Design the middle of a servo motor's frame, which holds the wound stator and carries its heat away. From the front joint face, the steel stator stack runs from 44.3 to 171.3 mm; it is 102.16 mm across, −0.04/+0.06, and must resist 33 N m with the frame at 105 °C. End bells close both ends, 203.3 mm apart, on spigots of 100.92 mm at the front and 101.92 mm at the rear, each 4 mm long. Their O-rings press on the end faces between 105.3 and 109.7 mm diameter. M5 screws run the full length at (−33, 50.5) and its quarter turns, and a 3 mm dowel enters each end by 5 mm at (33, 50.5). Stay within a 127 mm square, and keep 14 mm from the axes of four mounting bolts on a 149.2 mm circle at 45°. Volume is 1,500 a year, and other lengths may follow.

One section runs from end to end, so an extrusion in 6063-T6 suits it, and another length is only another saw cut. The section is 114.3 mm square with notched corners for the bolts. It includes the four 5.5 mm screw holes and four shallow grooves on each side. The wall is thinnest beside the screw holes, 2.35 mm.

The bore is 102 mm, held to ±0.0175 mm (JS7), so the nominal stack is 0.16 mm tight. Heated to 160 °C, the bore grows 102 × 140 × 23×10⁻⁶ = 0.33 mm, which clears even the tightest stack at 0.24 mm. At 105 °C the loosest pair keeps about 0.005 mm and still holds about 100 N m. The price is cold hoop stress: 0.24 / 102 × 70,000 = 165 MPa on average at the tightest, so thin walls may yield. Yielding caps their stress near 170 MPa, while the loosest pair holds with an average of only 0.10 / 102 × 70,000 = 69 MPa, so a housing that has yielded still grips its stack.

The front 44.3 mm is bored to 101 mm, and the step stops the stack. Dowel holes are 3.1 mm and 7 mm deep.

The part in build123d (millimetres):

```python
"""Housing."""

import math
from build123d import *

EDGE = 0.5
FLANGE_T = 12.7
TIE_X = -33
TIE_Y = 50.5
TIE_HOLE = 5.5
DOWEL = (-TIE_X, TIE_Y)
DOWEL_HOLE = 3.1
DOWEL_ROOM = 7
TIES = [(TIE_X, TIE_Y), (-TIE_Y, TIE_X), (-TIE_X, -TIE_Y), (TIE_Y, -TIE_X)]
BODY, LOBE, NOTCH_R, LOBE_R = 114.3, 76.2, 6.35, 1.5
GROOVES, GROOVE_W, GROOVE_DEEP = (-29, -21, 21, 29), 1.2, 0.8
REAR_AT = 216
HOUSING_L = REAR_AT - FLANGE_T
FRONT_BORE = 101
STATOR_BORE = 102
STACK_AT = 57
TO_FRONT = Rotation(180, 0, 0)


def lean(length, degrees):
    return length * math.tan(math.radians(degrees))


def chamfered(corners):
    """(diameter, z) corners of a turned outline; a third number breaks that corner."""
    out = []
    for k, (d, z, *size) in enumerate(corners):
        for other in (corners[k - 1], corners[(k + 1) % len(corners)]) if size else ():
            share = size[0] / math.hypot((other[0] - d) / 2, other[1] - z)
            out.append((d + (other[0] - d) * share, z + (other[1] - z) * share))
        out += [] if size else [(d, z)]
    return out


def half_section(corners, rounds=()):
    """The sketch that is revolved about Z; rounds are (diameter, z, radius) of corners to fillet."""
    with BuildSketch(Plane.XZ) as sketch:
        with BuildLine():
            Polyline([(d / 2, z) for d, z in chamfered(corners)], close=True)
        make_face()
        for d, z, radius in rounds:
            fillet(sketch.vertices().sort_by_distance((d / 2, z, 0))[0], radius)
    return sketch.sketch


PITCHES = {2.5: 0.45, 3: 0.5, 4: 0.7, 5: 0.8}


def drilled_depth(d, tapped):
    return tapped + 2 * PITCHES[d]


def blind_hole(d, deep, tapped=False):
    """What a drill, and then a tap, leave below z = 0."""
    drill, end = (d - PITCHES[d], drilled_depth(d, deep)) if tapped else (d, deep)
    pilot = [(drill, -deep), (drill, -end)] if tapped else []
    with BuildPart() as hole:
        revolve(half_section([(0, 0), (d, 0), (d, -deep), *pilot, (0, -end - lean(drill / 2, 31))]), Axis.Z)
    return hole.part


def body_outline():
    """A square whose corners are notched."""
    with BuildSketch() as sketch:
        Rectangle(BODY, LOBE)
        Rectangle(LOBE, BODY)
        roots = sketch.vertices().filter_by(lambda v: abs(abs(v.X) - abs(v.Y)) < EDGE)
        tips = sketch.vertices() - roots
        fillet(roots, NOTCH_R)
        fillet([sketch.vertices().sort_by_distance(v)[0] for v in tips], LOBE_R)
    return sketch.sketch


STATOR_STOP = STACK_AT - FLANGE_T
HOUSING_BORE = [(FRONT_BORE, 0, EDGE), (FRONT_BORE, STATOR_STOP), (STATOR_BORE, STATOR_STOP), (STATOR_BORE, HOUSING_L, EDGE)]


def housing_section(bore):
    with BuildSketch() as sketch:
        add(body_outline())
        with PolarLocations(BODY / 2, 4):
            with Locations(*[(0, y) for y in GROOVES]):
                SlotOverall(2 * GROOVE_DEEP, GROOVE_W, mode=Mode.SUBTRACT)
        with Locations(*TIES):
            Circle(TIE_HOLE / 2, mode=Mode.SUBTRACT)
        Circle(bore / 2, mode=Mode.SUBTRACT)
    return sketch.sketch


with BuildPart() as housing:
    extrude(housing_section(FRONT_BORE), HOUSING_L)
    revolve(half_section([(0, 0), *chamfered([(BODY, 0), *HOUSING_BORE, (BODY, HOUSING_L)])[1:-1], (0, HOUSING_L)]), Axis.Z, mode=Mode.SUBTRACT)
    with Locations(Location(DOWEL) * TO_FRONT, (*DOWEL, HOUSING_L)):
        add(blind_hole(DOWEL_HOLE, DOWEL_ROOM), mode=Mode.SUBTRACT)

result = housing.part
```
